An instrument lid should stay where it's let go. Two friction brakes ride on the lid and grip a fixed, hardened 2.9 mm rod on the hinge axis; design that brake. Fully open, at 95 degrees, the 1.6 kg lid pulls with about 1,010 N mm; 20 degrees from shut, less its springs' help, with about 1,080, or 540 for each brake. Aim just above that, since more drag makes the lid heavier to move. Over the last 20 degrees before shut it may sink gently.

From the rod's axis: the brake rests on a flat seat 4 mm below. A sprung M3 screw comes up through that seat, 5.5 mm ahead, and pulls with 425 N. There is room for 5.8 mm behind the axis and 18 mm ahead, and for 21 mm along the rod. Grease is allowed; count on a friction of 0.12. Ethanol may reach it when the lid is wiped. At two per lid we need 3,000 a year.

The screw's 425 N alone would give too little drag: 2 x 425 x 0.12 x 1.45 = 148 N mm, against 540 needed. So the brake has to multiply it.

I make it a block with a 2.9 mm bore and a 0.8 mm slit from the bore to the front. The two jaws bend about the 1.05 mm wall left behind the rod. From the middle of that wall the screw lies 7.5 mm away and the rod 2.0 mm, so each jaw presses with 425 x 7.5 / 2.0 = about 1,600 N. That gives 2 x 1,600 x 0.12 x 1.45 = 560 N mm. The friction value is an assumption, so this needs a test.

Phosphor bronze runs on hardened steel without seizing. A length of 16 mm keeps the pressure at 1,600 / (2.9 x 16) = 34 MPa.

The blocks are sawn from bar, milled, reamed and slit. The lower jaw has a clearance hole, and the upper one 3.6 mm of M3 thread, so no nut is needed. Both ends are alike, so one part fits left and right.

CAD program (FreeCAD, mm):

```python
"""Hinge brake. A slit block on the lid, which a sprung screw draws shut on the fixed rod; greased."""

import FreeCAD as App
import Part
from FreeCAD import Vector

ROD_D = 3
ROD_PLAY = 0.1
BRAKE_L = 16
BRAKE_Y = (-2.5, 10)
BRAKE_H = 8
BRAKE_ARM = 5.5
BRAKE_SLIT = 0.8

ROD = ROD_D - ROD_PLAY

brake = Part.makeBox(BRAKE_L, BRAKE_Y[1] - BRAKE_Y[0], BRAKE_H, Vector(-BRAKE_L / 2, BRAKE_Y[0], -BRAKE_H / 2))
rod = Part.makeCylinder(ROD / 2, BRAKE_L, Vector(-BRAKE_L / 2, 0, 0), Vector(1, 0, 0))
slit = Part.makeBox(BRAKE_L, BRAKE_Y[1], BRAKE_SLIT, Vector(-BRAKE_L / 2, 0, -BRAKE_SLIT / 2))
lower_hole = Part.makeCylinder(3.3 / 2, BRAKE_H / 2, Vector(0, BRAKE_ARM, -BRAKE_H / 2))
upper_hole = Part.makeCylinder(3 / 2, BRAKE_H / 2, Vector(0, BRAKE_ARM, 0))

for tool in (rod, slit, lower_hole, upper_hole):
    brake = brake.cut(tool)

result = brake.removeSplitter()
Part.show(result)
```
